Two hinges carry an incubator's door of about 12 kg, and each of their four leaves is screwed against painted 1.5 mm sheet that can't be reached from behind once the door and cabinet are closed; this part gives the screws their hold. Each leaf is 4.5 mm thick and up to 124 mm long, with two M5 × 12 mm countersunk screws 96 mm apart; behind the cabinet's sheet, a folded wall with a 1.5 mm inside radius stands 10.5 mm from the line of screws on one side, and 22 mm are free on the other; behind the door's, the edge of the inner skin stands 12 mm from that line toward the cabinet, and a like folded wall 24 mm from it toward the front. With the door's weight 298 mm from the hinge axis and the hinges 476 mm apart, each takes 118 × 298 / 476 = 74 N sideways, in changing directions as the door swings 120°; this acts at the axis, 70 mm in front of the cabinet's sheet, on a leaf 18 mm wide with its screws along the middle; 1,600 a year are needed.

In 1.5 mm sheet an M5 screw finds less than two threads, and no one can hold a nut behind it. A tapped steel plate welded to the back of the sheet solves both.

It is 6 mm thick, because a 12 mm screw through 4.5 mm of leaf and 1.5 mm of sheet has exactly 6 mm left. That is 1.2 diameters of thread. The 74 N pry the cabinet's leaf over its edge, 9 mm from the screws, so the two together hold 74 × 70 / 9 = 576 N, or 288 N each; an M5 thread 6 mm deep in mild steel holds several thousand.

The plate is 130 mm long and 30 mm wide, so the pull is spread along the sheet over more than the leaf's length. The two threads are 96 mm apart and lie 9 mm from one long edge, not in the middle: at 10.5 mm the cabinet's folded wall begins, and its inside radius takes 1.5 mm of that. The other 21 mm stay within the free side. In the door the plate is welded with its short side toward the inner skin, 3 mm clear of it, and its 21 mm toward the folded wall, whose radius begins at 22.5 mm; the other way round it would foul the skin.

Mild steel S235 welds readily to the sheet. The plate is laser-cut, then drilled and tapped, and is painted together with its panel.

The model, in CadQuery:

```python
"""Hinge plate."""

import cadquery as cq

SIDES = (-1, 1)
LEAF_PITCH = 96
HINGE_PLATE, HINGE_PLATE_EDGE = (30, 130, 6), 9  # tapped doublers behind both leaves

length, width, t = HINGE_PLATE

result = (
    cq.Workplane("XY")
    .box(length, width, t, centered=(True, True, False))
    .edges("|Z")
    .fillet(2)
    .translate((length / 2 - HINGE_PLATE_EDGE, 0, 0))
    .cut(
        cq.Workplane("XY")
        .pushPoints([(0, s * LEAF_PITCH / 2) for s in SIDES])
        .circle(5 / 2)
        .extrude(t)
    )
)
```
